Oil mist and metal slivers must be kept out of a belt drive's housing. Its side face is 60 mm long and 80 mm high, with a 50 mm bore in the middle that shows the pulley. Round it, on a 70 mm circle at 45 degrees, open four 7.5 mm wells for the gearbox screws. M3 threads lie at ±12 mm along and ±26 mm up from the bore's centre. The part comes off when the gearbox is serviced, it is in plain sight, and it carries no load. We make 150 machines a year, with one each.

One flat plate can close the bore and all four screw wells. The wells reach 28.5 mm from the centre both ways, so 58 x 66 mm covers them and still stays inside the 60 x 80 mm face.

The plate is 3 mm aluminium 6061-T6. That is thick enough for M3 countersunk heads, whose cones go 1.9 mm deep, so nothing stands proud to collect slivers or catch a sleeve.

It is laser-cut with 2 mm corners and then countersunk. Tumbling takes the sharpness off the edges before anodising, since hands touch it at service.

The model, in build123d:

```python
"""Side cover."""

from collections import namedtuple
from build123d import *

DOWN = Vector(0, 0, -1)
SIDES = (1, -1)
CLEARANCE = {3: 3.4, 4: 4.5, 5: 5.5, 6: 6.6, 8: 9, 10: 11, 12: 13.5}
COUNTERBORE = {3: 6, 4: 7.5, 5: 9, 6: 11, 8: 14, 10: 18}
CLINCH_HOLE = {3: 4.2, 4: 5.4}
RIVET_HOLE = {3: 5, 4: 6, 5: 7}
Holes = namedtuple("Holes", "kind d way depth points sink pitch", defaults=(0, 0))


def countersunk(m, way, depth, points):
    return Holes("countersunk", m, way, depth, points)


def hole_size(h):
    return {"clear": CLEARANCE, "countersunk": CLEARANCE, "clinched": CLINCH_HOLE, "riveted": RIVET_HOLE}.get(h.kind, {}).get(h.d, h.d)


def countersink(h):
    return 2.24 * h.d if h.kind == "countersunk" else hole_size(h) + 1 if h.kind == "riveted" else 0


def corners(x, y, z):
    return [(s * x, k * y, z) for s in SIDES for k in SIDES]


def level(points, z):
    return [(p[0], p[1], z) for p in points]


def frame(origin, z, x=None):
    return Location(Plane(origin=origin, x_dir=x, z_dir=z))


def rods(d, way, length, points, mode=Mode.ADD):
    with Locations(*[frame(p, way) for p in points]):
        Cylinder(d / 2, length, align=(Align.CENTER, Align.CENTER, Align.MIN), mode=mode)


def outline(points, plane=Plane.XY):
    """A sketch through the points (x, y) or (x, y, corner radius)."""
    with BuildSketch(plane) as shape:
        Polygon(*[p[:2] for p in points], align=None)
        for p in points:
            if len(p) > 2 and p[2]:
                fillet(shape.vertices().sort_by_distance(p[:2])[0], p[2])
    return shape.sketch


def rectangle(x0, x1, y0, y1, r=0):
    return [(x0, y0, r), (x1, y0, r), (x1, y1, r), (x0, y1, r)]


def slab(points, z0, z1, mode=Mode.ADD, plane=Plane.XY):
    extrude(outline(points, plane.offset(z0)), amount=z1 - z0, dir=plane.z_dir, mode=mode)


def drill(holes):
    for h in holes.values():
        rods(hole_size(h), h.way, h.depth, h.points, Mode.SUBTRACT)
        if h.kind == "tapped":  # the tap drill goes three pitches further
            rods(h.d - h.pitch, h.way, h.depth + 3 * h.pitch, h.points, Mode.SUBTRACT)
        if h.sink:
            rods(COUNTERBORE[h.d], h.way, h.sink, h.points, Mode.SUBTRACT)
        if countersink(h):
            with Locations(*[frame(p, h.way) for p in h.points]):
                Cone(countersink(h) / 2, h.d / 2, (countersink(h) - h.d) / 2, align=(Align.CENTER, Align.CENTER, Align.MIN), mode=Mode.SUBTRACT)


SIDE_COVER_W, SIDE_COVER_H, SIDE_COVER_SCREWS = 58, 66, [(y, z) for y, z, _ in corners(12, 26, 0)]
SIDE_COVER_HOLES = {"screws": countersunk(3, DOWN, 3, level(SIDE_COVER_SCREWS, 3))}

with BuildPart() as cover:
    slab(rectangle(-SIDE_COVER_W / 2, SIDE_COVER_W / 2, -SIDE_COVER_H / 2, SIDE_COVER_H / 2, 2), 0, 3)
    drill(SIDE_COVER_HOLES)

result = cover.part
```
